- Closes the floor round three single-core cables, 36 mm thick, and holds them upright. Each carries up to 630 A AC.
- Datum: the middle cable's axis at the floor's top; x across the row, y along it, z up. Cables at y -210, 0 and 210.
- Floor: opening from x -40 to 40, y -260 to 260. Pilot holes of 3.8 mm at x -55 and 30, y -280 and 278.
- Cable seals: rubber, for 50 mm holes, with a 3 mm groove.
- Cable cleats and a transformer block share one upright face at x 60. M8 bolts at z 65, one per cable; the block reaches up to z 183. Its wires run along the face past y -282, at z 107, and come down beyond its end, at y -315.
- An earth bar's edge lies at y 300.
- Load: a 50 kA peak pushes neighbouring cables apart, along y, with 2·10⁻⁷ x 50,000² / 0.21 = 2.4 kN per metre.
- Damp air from the trench. 400 a year.

Each cable passes through its own hole. In steel, the metal between the holes would close a magnetic ring round a single phase and heat up at 630 A. So the plate is aluminium, which also stands the damp without paint. Laser cutting and one bend make it.

The sheet is 3.04 mm thick, as the seals' groove asks. The flat part is 586 mm long and overlaps the floor's opening by at least 17 mm on every side. It ends 8 mm before the earth bar. Four 5.5 mm holes match the floor's pilots.

The other leg stands up at x 60, as a common wall for cleats and transformer block. It is 183 mm high, so the block is backed over its full height. Three 9 mm holes take the M8 bolts. In a short circuit the cables push along the row, which is in the plane of this leg, where sheet is stiffest. But their axes lie 60 mm in front of it, so the push also twists the leg, with 2.4 kN x 0.06 m = 0.14 kN m for each metre of cable that a cleat holds. Sheet of 3 mm is weak that way, and relies on the transformer block that is bolted across all three cables to stiffen it.

Two 5 mm holes near its front end take a cable tie for the transformer's wires.

The model, in build123d:

```python
"""Gland plate. Aluminium, so that no steel closes round a single phase.

z = 0 is the floor's top. The middle cable's axis, the brief's datum, lies at x 15, y 460 here.
"""

from itertools import accumulate
from math import cos, radians, sin
from build123d import *

LEFT, RIGHT, FRONT, BACK, DOWN, UP = (-1, 0, 0), (1, 0, 0), (0, -1, 0), (0, 1, 0), (0, 0, -1), (0, 0, 1)
TURNS = {LEFT: (0, -90, 0), RIGHT: (0, 90, 0), FRONT: (90, 0, 0), BACK: (-90, 0, 0), DOWN: (180, 0, 0), UP: (0, 0, 0)}
CUT = Mode.SUBTRACT


def facing(way, x, y, z):
    """A place whose z axis points that way: where a screw's head or an instrument's face looks."""
    return Pos(x, y, z) * Rot(*TURNS[way])


def polar(radius, angle, about=(0, 0)):
    return about[0] + radius * cos(radians(angle)), about[1] + radius * sin(radians(angle))


T = 1.9  # 2 mm sheet
MEDIUM = 3.04
THICK = 4.76
SCREW_HOLE = 5.5
BAYS = "ABCDE"
METERING = "A"
FUSED = "DE"
WIDTH = 550
LENGTH = WIDTH * len(BAYS)
BAY_X = {bay: k * WIDTH for k, bay in enumerate(BAYS)}
FLOOR_Z = 70
WALL_Y = 100
DUCT_D = 30
METER_W, INCOMER_W = 250, 450
FEEDER_W = (LENGTH - METER_W - INCOMER_W) / 4
SEAMS = list(accumulate((METER_W, INCOMER_W, *[FEEDER_W] * 4), initial=0))
PANEL_X = dict(zip(BAYS, SEAMS[1:]))
BREAKER_X = 305
HEATING_X = 342
SOCKET = (80, 1388)  # the switch spindle on its fascia
CENTRES = 90
SLANT = 60
SWITCH_AT = polar(CENTRES, SLANT + 180)
AXIS_X = SOCKET[0] - SWITCH_AT[0]
POLE_X = {bay: PANEL_X[bay] + AXIS_X - BAY_X[bay] for bay in BAYS}
POLE_PITCH, MIDDLE_POLE = 210, 460
POLES = [MIDDLE_POLE + k * POLE_PITCH for k in (-1, 0, 1)]
EARTH_X = -85
BAR_T = 7.94
BAR_X = 30
INSULATOR_Z = 670
INSULATOR_H = 130
CARRIER_X = BAR_X + BAR_T + INSULATOR_H
CABLE_X = 15
SEAL_HOLE = 50
UPSTAND_X = 75
CLEAT_Z = 135
CT_Z = 225
GLAND_SCREWS = [(x, y) for x in (-40, 45) for y in (180, 738)]
CT_H = 56
RISER_X = 530
GROMMET_Y = 50
TIE_HOLE = 5
TIE_SPAN = 12
BUS_Z = 1824
TROUGH_Z = 1240
HEATER_TIE_Z = 1675


def ties(bay):
    """Where a cubicle's sheets have two holes for a cable tie: the middle, the way of the bundle and the way that the sheet faces."""
    x, side = POLE_X[bay], -1 if bay == METERING else 1
    wall = {"low": (RISER_X, 1295, UP), "middle": (RISER_X, 1590, UP), "high": (RISER_X, 1690, UP), "top": (RISER_X, 1755, UP),
            "sensor tie": (x + 90, 1650, RIGHT), "heater tie": (RISER_X - 60, HEATER_TIE_Z, RIGHT),
            "trough left": (x + 140, TROUGH_Z, RIGHT), "trough right": (470, TROUGH_Z, RIGHT),
            "bus left": (70, BUS_Z, RIGHT), "bus in": (BREAKER_X - 50, BUS_Z, RIGHT), "bus out": (BREAKER_X + 50, BUS_Z, RIGHT),
            "bus right": (490, BUS_Z, RIGHT)}
    if bay == METERING:
        wall |= {"trough left": (315, TROUGH_Z, RIGHT), "meter tie": (205, 1310, UP), "heater tie": (400, 1662, RIGHT),
                 "bus out": (HEATING_X + 35, BUS_Z, RIGHT)}
    floor = {f"floor {k}": ((x - 140 if bay == METERING else x + EARTH_X, y - 130, FLOOR_Z), BACK, UP) for k, y in enumerate(POLES, 1)}
    places = {"Front wall": {key: ((u, WALL_Y, z), along, FRONT) for key, (u, z, along) in wall.items()},
              "Floor": floor | {"floor front": ((450, 60, FLOOR_Z), RIGHT, UP)},
              "Duct": {f"duct {k}": ((WIDTH - DUCT_D - T / 2, GROMMET_Y, 230 * k), UP, RIGHT) for k in range(1, 6)},
              "Carrier": {f"carrier {k}": ((x + side * (CARRIER_X + THICK), y - 65, INSULATOR_Z - 28), BACK, (side, 0, 0))
                          for k, y in enumerate(POLES, 1)},
              "Gland plate": {"upstand": ((x + UPSTAND_X, POLES[0] - 72, (CLEAT_Z + CT_Z) / 2 - 3), BACK, LEFT)}}
    return {piece: {key: Plane(*place) for key, place in listed.items()} for piece, listed in places.items()}


def front(y):
    """The sketch plane at y, seen from the front. It extrudes toward the viewer."""
    return Plane.XZ.offset(-y)


def discs(plane, spots, diameter, amount, mode=Mode.ADD):
    with BuildSketch(plane) as outline:
        with Locations(*spots):
            Circle(diameter / 2)
    extrude(outline.sketch, amount, dir=plane.z_dir, mode=mode)


def holes(places, diameter, reach=8):
    """Holes along each place's z axis, so far to both sides of it."""
    with Locations(*places):
        Cylinder(diameter / 2, 2 * reach, mode=CUT)


def tie_holes(piece, bay=FUSED[0], datum=Pos()):
    holes([datum.inverse() * tie.location * Pos(0, s * TIE_SPAN / 2) for tie in ties(bay)[piece].values() for s in (-1, 1)], TIE_HOLE)


def bent(plane, line, thickness, amount, radius=None):
    """A strip bent along its middle line. The inside radius is one thickness, unless it is given or follows a corner's place."""
    radii = [p[2] if len(p) > 2 else radius or thickness for p in line]
    line = [Vector(p[:2]) for p in line]
    ways = [(b - a).normalized() for a, b in zip(line, line[1:])]
    lefts = [Vector(-w.Y, w.X) for w in (ways[0], *ways, ways[-1])]
    mitres = [(a + b) * (thickness / 2 / (1 + a.dot(b))) for a, b in zip(lefts, lefts[1:])]
    sides = {s: [p + m * s for p, m in zip(line, mitres)] for s in (1, -1)}
    with BuildSketch(plane) as section:
        Polygon(*sides[-1], *sides[1][::-1], align=None)
        for k in range(1, len(line) - 1):
            for s in sides:
                inside = ways[k - 1].cross(ways[k]).Z * s > 0
                fillet(section.vertices().sort_by_distance(sides[s][k])[0], radii[k] + thickness * (not inside))
    extrude(section.sketch, amount, dir=plane.z_dir)


x = UPSTAND_X + MEDIUM / 2
with BuildPart() as plate:
    bent(front(POLES[2] + 82), [(-55, MEDIUM / 2), (x, MEDIUM / 2), (x, CT_Z + CT_H / 2 - FLOOR_Z)], MEDIUM, 2 * POLE_PITCH + 166)
    discs(Plane.XY, [(CABLE_X, y) for y in POLES], SEAL_HOLE, MEDIUM, CUT)
    discs(Plane.XY, GLAND_SCREWS, SCREW_HOLE, MEDIUM, CUT)
    holes([facing(RIGHT, x, y, CLEAT_Z - FLOOR_Z) for y in POLES], 9)
    tie_holes("Gland plate", datum=Pos(POLE_X[FUSED[0]], 0, FLOOR_Z))

result = plate.part
```
